Rotating seal track for the shaft of a seawater pump:
- It sits on a 20 mm stainless shaft and fills the 30 mm between a ball bearing's inner ring (33 mm outside) and the impeller's hub. A nut clamps all three together with 10 kN.
- Three PTFE lip seals, 28 x 40 x 7 mm, run on it side by side. They occupy 1 to 22 mm from the bearing end. They sit in one housing with the bearing, which is pushed over the sleeve from that end.
- The impeller end stands in seawater with sand in it, at up to 3 bar. The bearing end must stay dry, both outside the sleeve and along the shaft.
- Speed 7,000 rpm.
- The impeller's thrust, 5.5 kN, pulls away from the sleeve.
- A 20 x 1.5 mm O-ring is available for the shaft.
- 20 a year.

Water has two ways to the bearing: under the seal lips and along the shaft inside the sleeve. The sleeve has to close both, and it can be replaced when the lips have worn it, without scrapping the shaft.

It is turned from stainless 316, 30 mm long and 28 mm outside. At 7,000 rpm the surface runs at π × 0.028 × 117 = 10.3 m/s. Sand under a lip would soon score plain 316, so the track should be plunge-ground and hard-chromed, with the bore masked.

The bore is 20.04 mm, an easy slide on the shaft. An inside groove 2.1 mm wide and 22.4 mm across squeezes the 1.5 mm O-ring to 1.2 mm. It starts 22 mm from the bearing end, just past the last seal, so the thinned wall is not under a lip.

At that groove the wall is 2.8 mm and the section 222 mm², so the 10 kN clamp gives 45 MPa.

The seals come on over the bearing end, where a square corner would cut their lips. That end therefore has a polished lead-in 2.5 mm long and 1.25 mm deep, rounded to a 1 mm radius where it meets the track. The bevel at the impeller end, 1.5 mm long and 0.6 mm deep, only breaks the edge, as no lip passes it. With its rounding, the lead-in reaches 1.7 mm under the first seal, whose lip lies farther in, toward the water. The end face that is left is 25.5 mm across, and the bearing's inner ring has a rounded bore corner of up to 2 mm, so the two may meet only from 24 mm outward. Those 58 mm² take the clamp at about 170 MPa: a narrow seat, but still under the 200 MPa or so at which 316 yields.

CAD program (CadQuery, mm):

```python
"""Seal sleeve, drawn along the shaft's axis, x: its bearing end is at x = -102, its impeller end at x = -72."""

import cadquery as cq

IMPELLER_X = (8, -14, -72)
SLEEVE_D = 28
SLEEVE_LEAD = (2.5, 1.25, 1)  # length, depth and rounding of the polished lead-in; the seals come on over the bearing end
BEARING_X = -102
SLEEVE_GROOVE = (-80, 2.1, 22.4)
JOURNAL_D = 20

SLEEVE_BORE = JOURNAL_D + 0.04
LEAD_CORNER = (BEARING_X + SLEEVE_LEAD[0], SLEEVE_D / 2)
SLEEVE_PROFILE = [
    (BEARING_X, SLEEVE_BORE / 2),
    (BEARING_X, SLEEVE_D / 2 - SLEEVE_LEAD[1]),
    LEAD_CORNER,
    (IMPELLER_X[2] - 1.5, SLEEVE_D / 2),
    (IMPELLER_X[2], SLEEVE_D / 2 - 0.6),
    (IMPELLER_X[2], SLEEVE_BORE / 2),
]

profile = (
    cq.Sketch()
    .polygon([*SLEEVE_PROFILE, SLEEVE_PROFILE[0]])
    .vertices(cq.selectors.NearestToPointSelector((*LEAD_CORNER, 0)))
    .fillet(SLEEVE_LEAD[2])
)

groove = (
    cq.Workplane("YZ", origin=(SLEEVE_GROOVE[0], 0, 0))
    .circle(SLEEVE_GROOVE[2] / 2)
    .extrude(SLEEVE_GROOVE[1])
)

result = (
    cq.Workplane("XY")
    .placeSketch(profile)
    .revolve(360, (0, 0, 0), (1, 0, 0))
    .cut(groove)
)
```
